- Closes the front of a locking knee joint and backs the spring of its pawl.
- Datum: the knee block's front face, on its centreline, level with the knee axis; z is up, x runs to the right as seen from the front, depth runs into the block.
- The block's face is 28 mm wide from z = 6 to 27 and tapers to 20 mm at z = -17.5. It has an M4 thread at z = 23, and a 2.5 mm pin stands 1.5 mm out at x = 9, z = 12.
- A window 12.2 mm wide is open behind the cover from z = -12 to 19.5. The pawl swings in it: when lifted, its front slopes from depth 1.7 at z = 6.9 to depth 7.4 at z = 18.
- The spring, 7 mm across, starts at depth 0.2, z = 13.5 and slopes 40 degrees down into the block. It pushes with 21 to 33 N.
- A 4 mm lever comes out level at z = -5. It rises to about z = -2.4 and tilts 11 degrees, where the pawl stops against the cover.
- Clothing and a child's fingers touch it.
- 200 a year.

The cover follows the block's outline, so the joint reads as one body. It is 3 mm thick, and its side edges are bevelled by 2.5 mm for clothes and fingers. The bevels alone would leave the front edges at its top and bottom, 23 and 15 mm long, and their own four ends, 3.5 mm each, sharp, where a finger or a trouser leg can catch. All are rounded by 0.5 mm. The round runs on along the last 0.5 mm of each side to the block, whose four corner edges stand out behind it by up to 0.2 mm; I ask the block's designer to round those by 0.5 mm too. The screw's button head, 7.6 mm across, reaches 0.3 mm over the round at the top, which costs it about 2% of its seat.

The sloping spring is the difficulty. A 7.8 mm seat tilted by 40 degrees runs partly out of a 3 mm plate. A pad of 11 by 6.5 mm stands 3.5 mm into the window and holds the seat's upper half. It clears the lifted pawl by about 0.5 mm. At the lower edge about 0.9 mm of plate remains, enough for 33 N.

The lever passes through an upright slot, 5 mm wide, from z = -8 to 1.5. That leaves 1 mm below it at rest and nearly 2 mm above it when lifted.

One screw through a 4.5 mm hole and a blind hole for the pin fix the position. I mill it from 6061-T6, since the pad and the tilted seat rule out sheet. The seat is cut on an angle plate.

CAD program (build123d, mm):

```python
"""Knee cover. Its origin is on the knee axis, 23 mm behind the block's front face; y runs into the block."""

from build123d import *

CLEAR = {4: 4.5, 5: 5.5, 6: 6.6}
BLOCK_W, BLOCK_W_LOW, BLOCK_WAIST = 28, 20, 6
BLOCK_TOP = 27
BLOCK_BOTTOM = -17.5
BLOCK_FRONT = -23
COVER_T = 3
COVER_BEVEL = 2.5
COVER_ROUND = 0.5  # at the top and bottom, for fingers
COVER_SCREW_Z = 23
COVER_SLOT_W, COVER_SLOT, COVER_SLOT_BEVEL = 5, (-8, 1.5), 1
COVER_DOWEL_D = 2.5
COVER_DOWEL = (9, 12)
COVER_DOWEL_OUT = 1.5
SPRING_L = 11.5
SPRING_AT, SPRING_TILT, SPRING_SEAT_D, SPRING_SEAT_R = (-22.8, 13.5), 40, 7.8, 0.5  # (y, z) of its seat in the cover; from there it slopes down to its seat in the pawl
COVER_PAD, COVER_PAD_Z, COVER_PAD_T = (11, 6.5), 11.5, 3.5  # holds the upper half of that seat
SPRING = Pos(0, *SPRING_AT) * Rot(-90 - SPRING_TILT, 0, 0)
LOW = (Align.CENTER, Align.CENTER, Align.MIN)


def shield():
    """The knee's outline from the front."""
    half = [(BLOCK_W_LOW / 2, BLOCK_BOTTOM), (BLOCK_W / 2, BLOCK_WAIST), (BLOCK_W / 2, BLOCK_TOP)]
    return [*half, *[(-x, z) for x, z in half[::-1]]]


def shield_plate(front, rear, bevel, bevelled):
    with BuildPart() as plate:
        with BuildSketch(Plane.XZ.offset(-rear)):
            Polygon(*shield(), align=None)
        extrude(amount=rear - front)
        chamfer(plate.faces().sort_by(Axis.Y)[bevelled].edges().filter_by(Axis.X, reverse=True), bevel)
    return plate.part


def spring_room():
    """Its two ends are the seats in cover and pawl."""
    with BuildPart() as room:
        Cylinder(SPRING_SEAT_D / 2, SPRING_L, align=LOW)
        fillet(room.edges().filter_by(GeomType.CIRCLE), SPRING_SEAT_R)
    return room.part


def cover_pad():
    with BuildSketch() as pad:
        with Locations((0, COVER_PAD_Z + COVER_PAD[1] / 2)):
            RectangleRounded(*COVER_PAD, 1)
    return Plane.XZ.offset(-BLOCK_FRONT) * pad.sketch


with BuildPart() as cover:
    add(shield_plate(BLOCK_FRONT - COVER_T, BLOCK_FRONT, COVER_BEVEL, 0))
    fillet([edge for end in cover.faces().filter_by(Axis.Z) for edge in end.edges().sort_by(Axis.Y)[:-1]], COVER_ROUND)  # all but the edges on the block
    with BuildSketch(Plane.XZ.offset(-BLOCK_FRONT)):
        with Locations((0, sum(COVER_SLOT) / 2)):
            SlotOverall(COVER_SLOT[1] - COVER_SLOT[0], COVER_SLOT_W, rotation=90)
    extrude(amount=COVER_T, mode=Mode.SUBTRACT)
    chamfer(cover.faces().sort_by(Axis.Y)[0].inner_wires().edges(), COVER_SLOT_BEVEL)
    extrude(cover_pad(), amount=-COVER_PAD_T)
    with Locations(SPRING):
        add(spring_room(), mode=Mode.SUBTRACT)
    with Locations(Plane.XZ.offset(-BLOCK_FRONT)):
        with Locations((0, COVER_SCREW_Z)):
            Cylinder(CLEAR[4] / 2, COVER_T, align=LOW, mode=Mode.SUBTRACT)
        with Locations(COVER_DOWEL):
            Cylinder(COVER_DOWEL_D / 2 + 0.1, COVER_DOWEL_OUT + 0.2, align=LOW, mode=Mode.SUBTRACT)

result = cover.part
```
